- Upper wall of a lifting boom's outer box; 120 a year.
- Datum: s along the boom from its pivot, x from the middle.
- Lies between two side walls 134 mm apart and 190 mm high, its upper face level with their top edges. The mouth is at s 1,235; at the rear a 45 degree wall meets the top at s -82.
- The box bends with about 19 kN m.
- A hydraulic cylinder is anchored on top at s 330: two lugs 12 mm thick and 110 long, 63 apart inside, with the pin 50 mm above the surface and 29.5 kN along the boom.
- Two guide plugs M30 pass through at s 1,185, x -43 and +43, on bosses of 46 mm.
- The next boom section slides inside. Four wear buttons of 28 mm on top of its tail, at x -38 and +38 in two rows 40 mm apart, press up against this wall: with about 30 kN in all when the boom is right out, at s 760 and 800.
- Outdoors.

This wall closes the box and takes the cylinder's thrust, so it is welded along both edges. S355 plate of 8 mm, cut by laser, does both. With side walls of 10 mm the box has a section modulus of about 307 cm3, and 19 kN m gives 62 MPa.

The cylinder's lugs stand only 23.5 mm from the side walls. The plate therefore bridges only a short gap as the thrust tries to tip the lugs. The local stress at the lugs' ends is still to be tested.

The wear buttons push harder on the plate than the box's bending does. Each side takes 15 kN, 29 mm from the wall. Spread over 126 mm of the edge, that is 119 N/mm, and bends the plate with about 250 MPa if the walls hold its edges stiff, or 320 MPa if they give. S355 yields at 355 MPa, so little is left in hand, and this has to be tested too.

The plate ends flush with the walls, so square edges at the full width of 134 mm would leave no corner for a fillet and no groove. The wear buttons also bend this joint open from below, and a weld only 5 mm deep would take over 600 MPa there, so the weld goes right through the plate. For that the upper corners have a milled bevel of 7 mm at 45 degrees, and the plate is 130 mm wide, which leaves a gap of 2 mm at each wall.

The bevel reaches in to 58 mm from the middle and would cut into the plug holes, whose edges lie at 58.5 mm, so it ends at s 1,150. From there to the mouth the edges are square, and the gap takes a weld at least 4 mm deep. No wear button comes that far, and even 50 kN of shear across the box gives this weld only about 21 MPa. The plugs' bosses and the collar that is welded round the mouth reach over the seams, which are ground flush there before bosses and collar go on. At the rear the plate stops 3.4 mm short of the corner with the sloping wall, which leaves a root for the weld. The two plug holes are 31 mm, so the M30 plugs pass freely and take their thread from the bosses.

The model, in CadQuery:

```python
"""Boom top."""

import cadquery as cq

PLATE = 8
HEAVY = 10
BOOM_X = 77
BOOM_IN = BOOM_X - HEAVY
BOOM_TAIL = -142
BOOM_MOUTH = 1235
BOOM_CHAMFER = 60
PLUG_D = 30
PLUG_BACK = 50
BOOM_TOP_PLUGS = [(-43, PLUG_BACK), (43, PLUG_BACK)]


def oblong(u0, u1, v0, v1):
    """A plate over the given x and y ranges, standing on z = 0."""
    return cq.Workplane("XY", origin=(u0, v0, 0)).box(u1 - u0, v1 - v0, PLATE, centered=False)


WELD_ROOT = 3.4  # the three plates round the boom's tail stop this short of their corners
TOP_X = BOOM_IN - 2  # leaves a root gap at each side wall
BEVEL, BEVEL_END = 7, 1150  # for a weld right through the plate; it ends short of the plug holes

plate = (
    oblong(-TOP_X, TOP_X, BOOM_TAIL + BOOM_CHAMFER + WELD_ROOT, BEVEL_END)
    .edges("|Y and >Z")
    .chamfer(BEVEL)
    .union(oblong(-TOP_X, TOP_X, BEVEL_END, BOOM_MOUTH))
)

result = (
    plate.copyWorkplane(cq.Workplane("XY", origin=(0, 0, PLATE)))
    .pushPoints([(x, BOOM_MOUTH - back) for x, back in BOOM_TOP_PLUGS])
    .hole(PLUG_D + 1)
)
```
